Two of these in each robot, 40 a year, hold a battery tray, and a cable-tie bar each, off the trunk's back plate. One end stands on the plate's inner face, where an M3 screw comes through with 6 mm of thread to spare; the other must put the 1.5 mm thick tie bar 29 mm from that face, and receives the 6 mm M3 stud of a pillar through it. A circuit board's edge passes 4 mm from the post's axis, and the pair carries a 120 g battery about 57 mm from the plate.

The load is slight: 120 g at 57 mm is about 0.07 N m, shared by two posts. Space and thread decide the shape. A 6 mm diameter leaves 1 mm to the circuit board and 1.5 mm of wall around an M3 thread.

I turn it from 6 mm C360 brass bar, which cuts cleanly and takes small threads well, so the outside needs no machining beyond facing and a 0.3 mm chamfer. The length is 29 mm between faces.

Each end is tapped 8 mm deep in a 10 mm hole. The plate's screw uses 6 mm of that, and the pillar's stud 4.5 mm after the tie bar. The two holes leave 9 mm solid between them, and both ends are alike, so the post cannot be fitted the wrong way round.

CAD program (CadQuery, mm):

```python
"""Post."""

import cadquery as cq

THIN, THICK = 1.5, 2.0  # sheet thicknesses of the parts around the post
EDGE_BREAK = 0.3
SERVO_FAR = 30.5
HORN_FACE = 25
CRADLE_END = SERVO_FAR + 1 + THICK
FRAME_FRONT, FRAME_REAR = -HORN_FACE, CRADLE_END + THICK
SPACER_LENGTH = 5
BACK_IN = FRAME_REAR + SPACER_LENGTH
CELL_D = 17.5
PAD_FITTED = 4
CARRIER_Y = FRAME_FRONT + CELL_D + PAD_FITTED + THIN
POST_D = 6
POST_THREAD = 8
PILLAR_LENGTH = 12
POST_LENGTH = BACK_IN - CARRIER_Y - PILLAR_LENGTH - THIN

piece = (
    cq.Workplane("XY")
    .circle(POST_D / 2)
    .extrude(POST_LENGTH)
    .edges("%CIRCLE")
    .chamfer(EDGE_BREAK)
)
for end in (">Z", "<Z"):
    piece = piece.faces(end).workplane().hole(2 * 1.5, POST_THREAD)
    piece = piece.faces(end).workplane().hole(2 * 1.25, POST_THREAD + 2)

result = piece
```
